Please design the flexible blade that flicks crumbs off hard floors inside a robot vacuum's main brush. Two sit opposite each other, between rows of bristles.

The brush's core is 18 mm across and 146 long. A straight groove along it, 2.06 wide, has its bottom 6 mm from the axis. The axis runs 19 mm above the floor, and the housing around the brush has an inner radius of 20.6. The core turns at 1,100 rpm.

The blade should sweep as close to a hard floor as it can without rubbing all the time, and bend away from anything solid. It meets grit, hair and damp. 120,000 a year.

A part that must bend at every stone and spring back is rubber. A flat strip needs no mould, so it is cut from 2 mm sheet on a steel-rule die. The sheet's thickness fits the 2.06 groove, where the strip is glued.

Height follows from the floor. From the groove's bottom at 6 to the floor at 19 is 13; I take 12.5, which leaves 0.5 over a hard floor. The tip then runs at radius 18.5, 2.1 inside the housing. The groove holds 3 mm of the height, and 9.5 stand free to bend.

The cut sets that 0.5. A steel-rule die keeps rubber to about ±0.25. With a height of 12.9, only 0.1 over the floor, the tallest strips would come out 13.15 high and rub 0.15 deep at every turn. At 12.5 the tallest is 12.75, which still leaves 0.25 under it for play in the core and wheels.

The strip is 144 long, 1 short of the core at each end, so that it can't rub on the end faces. Seven round scallops at 18 mm spacing notch the free edge 1.75 deep. Both ends of the strip are alike, so either can go in first.

The part in FreeCAD (millimetres):

```python
"""Blade. A rubber strip with a scalloped edge.

x runs along the core, from its middle; y points outward from the groove's bottom, which is 6 mm from the core's axis.
"""

import FreeCAD as App
import Part
from FreeCAD import Vector

ROLLER_Z = 19
CORE_L = 146
GROOVE_W = 2
GROOVE_R = 6


half, high = CORE_L / 2 - 1, ROLLER_Z - 0.5 - GROOVE_R  # 0.5 over the floor, as the die keeps the height to 0.25 only
strip = Part.makeBox(2 * half, high, GROOVE_W, Vector(-half, 0, 0))
corners = [e for e in strip.Edges if abs(e.CenterOfMass.z - GROOVE_W / 2) < 0.01]
strip = strip.makeFillet(0.5, corners)
scallops = [Part.makeCylinder(4.5 / 2, GROOVE_W + 2, Vector(18 * k, high + 0.5, -1)) for k in range(-3, 4)]

result = strip.cut(scallops)
Part.show(result)
```
